- Fixes one leg of a camera outrigger to the edge tube of a gripper frame.
- Datum: a point on the edge tube's axis; x along the tube, y back into the frame, z toward the load.
- Edge tube: 25 mm square, with a 5.5 mm hole along z through the datum. It is already in place when the outrigger goes on from −y.
- The leg is a 20 mm square tube with 2 mm walls. Its centreline starts at (0, −24, 0) and runs (228, −279.5, −113) to the camera. The tube begins 36 mm along that line and has a screw hole 16 mm from its end.
- A knock on the camera gives 100 N along the leg and 20 N across its far end.
- Weather and vibration; 20 a year.

The leg leaves the edge tube at an angle in two planes. Printing that angle in PA12 avoids a bent bracket or a mitred weld, and the part stays light at the gripper's edge.

A block 48 mm long hugs the tube in a notch 25.4 mm high, open toward the frame, so the whole outrigger slides on from outside. It leaves 9 mm of nylon on one side of the tube and 12 mm on the other. One 4.8 mm screw goes through the block and the tube's hole into a 3.8 mm pilot beyond.

A 20 mm square stub follows the leg's line to where the tube starts, and a 15.5 mm peg, 32 mm long, goes inside it. The shoulder takes the push. Across the leg the peg's root sees 20 × 342 / 621 = 11 MPa. A pilot hole 16 mm along takes the leg's screw.

The model, in CadQuery:

```python
"""Left tie clamp. The datum on the edge tube's axis is at (0, 0, 135) here; the axes point the same way."""

import cadquery as cq

CUP_WIDTH = 640
TIE = 25
STRUT = 20
TUBE_WALL = 2
TIE_OUT = 26.5
TIE_Z = 135
OUTRIGGER_X = 250
APEX = (22, -650, 22)
CLEAR = {3: 3.4, 4: 4.5, 5: 5.5, 6: 6.6, 8: 9, 10: 11, 12: 13.5, 16: 17.5, 20: 22}
X = cq.Vector(1, 0, 0)

PILOT = 3.8

EARS = (TIE_Z - 25, TIE_Z + 22)
PEG = STRUT - 2 * TUBE_WALL - 0.5
PEG_LENGTH = 32
STRUT_INSET = 36
PEG_SCREW = 16

# x runs from the tie toward the camera
root = cq.Vector(0, -24, TIE_Z)
run = cq.Vector(
    OUTRIGGER_X - APEX[0],
    APEX[1] + CUP_WIDTH / 2 + TIE_OUT + 24,
    APEX[2] - TIE_Z,
)
strut = cq.Workplane(cq.Plane(origin=root, xDir=run, normal=run.cross(X)))

# A shoulder and a square peg along x
shoulder = strut.box(STRUT_INSET, STRUT, STRUT, centered=(False, True, True))
peg = strut.center(STRUT_INSET, 0).box(PEG_LENGTH, PEG, PEG, centered=(False, True, True))
peg_screw = (
    strut.center(STRUT_INSET + PEG_SCREW, 0)
    .circle(PILOT / 2)
    .extrude(STRUT / 2, both=True)
)

slot = (
    cq.Workplane("XY")
    .box(50, TIE + TIE / 2 + 0.2, TIE + 0.4, centered=(True, False, True))
    .translate((0, -TIE / 2 - 0.2, TIE_Z))
)
pilot_hole = cq.Workplane("XY", origin=(0, 0, EARS[0])).circle(PILOT / 2).extrude(TIE_Z - EARS[0])
clear_hole = cq.Workplane("XY", origin=(0, 0, TIE_Z)).circle(CLEAR[5] / 2).extrude(EARS[1] - TIE_Z)

clamp = (
    cq.Workplane("XY")
    .box(48, 38 + TIE / 2 + 3, EARS[1] - EARS[0], centered=(True, False, False))
    .translate((0, -38, EARS[0]))
    .edges("|Z")
    .fillet(6)
    .union(shoulder)
    .union(peg)
    .cut(peg_screw)
    .cut(slot)
    .cut(pilot_hole)
    .cut(clear_hole)
)

result = clamp
```
